A user turns this part by hand to let air into a vacuum pump, often with the rotor still at full speed. It screws into a G1/8 thread (9.73 mm, pitch 0.907), 11 mm deep, in a flat spot face 19 mm across; round the thread a recess 14 mm across and 1.15 deep holds an O-ring of 10 x 1.5 mm. Shut, it must hold vacuum against the outside air without a tool; backed off by one turn, it must let air through while still held by its thread. 1,500 a year.

Seal, valve and handle can all be one turned piece. The head's flat underside closes on the spot face and squeezes the O-ring by 0.35 mm, or 23%. One turn lifts it by 0.907 mm, so the seal is open by more than half a millimetre, while most of the thread still holds.

Air then needs a way past the thread. A flat milled 3.6 mm from the axis leaves about 3 mm² or more along the screw, which throttles the inrush. It starts 1.15 mm below the head, so a full round neck stays inside the O-ring. A thread relief follows, and the stub is 9 mm long, short of the 11 mm thread.

The head is 18 mm across and 7 mm tall, with 56 straight knurls for dry fingers. 6061 is light and turns quickly, and black anodising protects it from wear by hands and thread.

The model, in FreeCAD:

```python
"""Vent screw."""

import FreeCAD as App
import Part
from FreeCAD import Vector

G1_8 = (9.73, 0.907)
PLUG_GLAND = (14, 1.15)
PLUG_STUB, PLUG_RELIEF, VENT_FLAT = 9, (8.3, 1.6), 3.6  # G1/8
VENT_D = 18
VENT_H = 7
KNURLS, KNURL_DEPTH = 56, 0.3

AXIS = Vector(0, 0, 1)

# A screwed-in piece: a plain neck for its O-ring, then the thread's relief.
thread_r = G1_8[0] / 2
relief_r = PLUG_RELIEF[0] / 2
vent_r = VENT_D / 2
contour = [
    (0, -PLUG_STUB),
    (thread_r - 0.7, -PLUG_STUB),
    (thread_r, -PLUG_STUB + 0.7),
    (thread_r, -PLUG_GLAND[1] - PLUG_RELIEF[1]),
    (relief_r, -PLUG_GLAND[1] - PLUG_RELIEF[1]),
    (relief_r, -PLUG_GLAND[1]),
    (thread_r, -PLUG_GLAND[1]),
    (thread_r, 0),
    (vent_r - 0.3, 0),
    (vent_r, 0.3),
    (vent_r, VENT_H - 0.5),
    (vent_r - 0.5, VENT_H),
    (0, VENT_H),
]
points = [Vector(r, 0, z) for r, z in contour]
profile = Part.Face(Part.makePolygon(points + points[:1]))
screw = profile.revolve(Vector(0, 0, 0), AXIS, 360)

# straight knurl
corners = [
    Vector(vent_r + KNURL_DEPTH, 0, 0),
    Vector(vent_r, KNURL_DEPTH, 0),
    Vector(vent_r - KNURL_DEPTH, 0, 0),
    Vector(vent_r, -KNURL_DEPTH, 0),
]
groove = Part.Face(Part.makePolygon(corners + corners[:1])).extrude(Vector(0, 0, VENT_H))
screw = screw.cut([groove.rotated(Vector(0, 0, 0), AXIS, k * 360 / KNURLS) for k in range(KNURLS)])

# air passes this flat once the O-ring lifts
flat = Part.makeBox(VENT_D, VENT_D, PLUG_STUB,
                    Vector(VENT_FLAT, -VENT_D / 2, -PLUG_GLAND[1] - PLUG_STUB))
screw = screw.cut(flat).removeSplitter()

result = screw
Part.show(result)
```
